A pair of latch jaws in a dental handpiece must be kept shut on the bur with about 0.5 N at each lip, by one spring that both share. Taking the bur's axis as origin, the jaws pivot at x −2.35, y ±1.4, their lips act at x 0, and each has a 1 mm wide notch whose round floor takes the spring's end at x −1.375, y ±1.98 and moves outward by about 0.2 mm when the jaw opens. The room is a round pocket 8.2 mm across and 0.5 mm high, with a stop lug that reaches to x 3.0; oil, steam at 135 °C and dozens of bur changes a day are its life, and 4,000 a year are made.

Each notch lies 0.98 mm from its pivot and the lip 2.35 mm, so 0.5 N at the lip needs 1.2 N at the notch. One C of round wire that pinches both jaws gives them equal force and needs no fixing of its own.

The wire is stainless spring steel 301, 0.45 mm thick, which fits under the 0.5 mm ceiling. In the closed jaws the C runs over 220° at a mean radius of 3.55 mm, about the largest that the pocket allows: it passes outside the lug and keeps at least 0.025 mm to the wall. A long arc keeps the force from rising steeply. I estimate 2.0 N with the jaws open, which at the back of the C gives 2.0 N × 5.2 mm / 0.0089 mm³ = 1,170 MPa, high but within hard spring wire.

Each end turns inward on a 0.7 mm radius into a straight leg of 0.7 mm, which stands in the notch. Hooking near the pivots keeps the movement small. The whole shape is flat and is bent in one plane.

The model shows the spring free, its ends 3.36 mm apart; on the notch floors of the closed jaws they stand 3.96 mm apart. Bent to the shape that it has there, it would press on them with no force at all, and the lips would miss their whole 0.5 N. The C yields about 0.5 mm per newton between its ends, so 1.2 N takes 1.2 × 0.5 = 0.6 mm. The free arc is therefore closed in by 5.1° on each side of its back, to 230° at a mean radius of 3.39 mm, which takes the same length of wire; the hooks and legs turn in with it. The ends are spread as the spring goes in. Opening the jaws then adds 0.4 mm, or 0.8 N, which gives the 2.0 N above.

The model, in CadQuery:

```python
"""Jaw spring, free; in the closed jaws its ends stand 0.6 mm further apart."""

import math

import cadquery as cq

C_WIRE, C_X, C_R, C_ARC, C_HOOK_R, C_LEG = 0.45, 0.3, 3.55, 220, 0.7, 0.7  # in the closed jaws; hooked near the posts, where the jaws move least
C_CLOSE = 5.1  # degrees that each half of the C closes in when it is free, so that it pinches the closed jaws with 1.2 N


def jaw_spring_path():
    turn = math.radians(C_CLOSE)
    half = math.radians(C_ARC / 2) + turn
    ring_r = C_R * C_ARC / (C_ARC + 2 * C_CLOSE)  # the same length of wire
    centre_x = C_X + C_R - ring_r  # the back of the C stays where it is
    middle = (half + math.pi + turn) / 2  # halfway round the hook
    ring_x, ring_y = centre_x + ring_r * math.cos(half), ring_r * math.sin(half)
    hook_x, hook_y = centre_x + (ring_r - C_HOOK_R) * math.cos(half), (ring_r - C_HOOK_R) * math.sin(half)
    mid_x, mid_y = hook_x + C_HOOK_R * math.cos(middle), hook_y + C_HOOK_R * math.sin(middle)
    leg_x, leg_y = hook_x - C_HOOK_R * math.cos(turn), hook_y - C_HOOK_R * math.sin(turn)
    end_x, end_y = leg_x + C_LEG * math.sin(turn), leg_y - C_LEG * math.cos(turn)
    return (
        cq.Workplane("XY")
        .moveTo(end_x, end_y)
        .lineTo(leg_x, leg_y)
        .threePointArc((mid_x, mid_y), (ring_x, ring_y))
        .threePointArc((C_X + C_R, 0), (ring_x, -ring_y))
        .threePointArc((mid_x, -mid_y), (leg_x, -leg_y))
        .lineTo(end_x, -end_y)
        .wire()
    )


path = jaw_spring_path()
start = path.val().startPoint().toTuple()
across = cq.Plane(start, (0, 0, 1), path.val().tangentAt(0))  # square to the leg
result = cq.Workplane(across).circle(C_WIRE / 2).sweep(path)
```
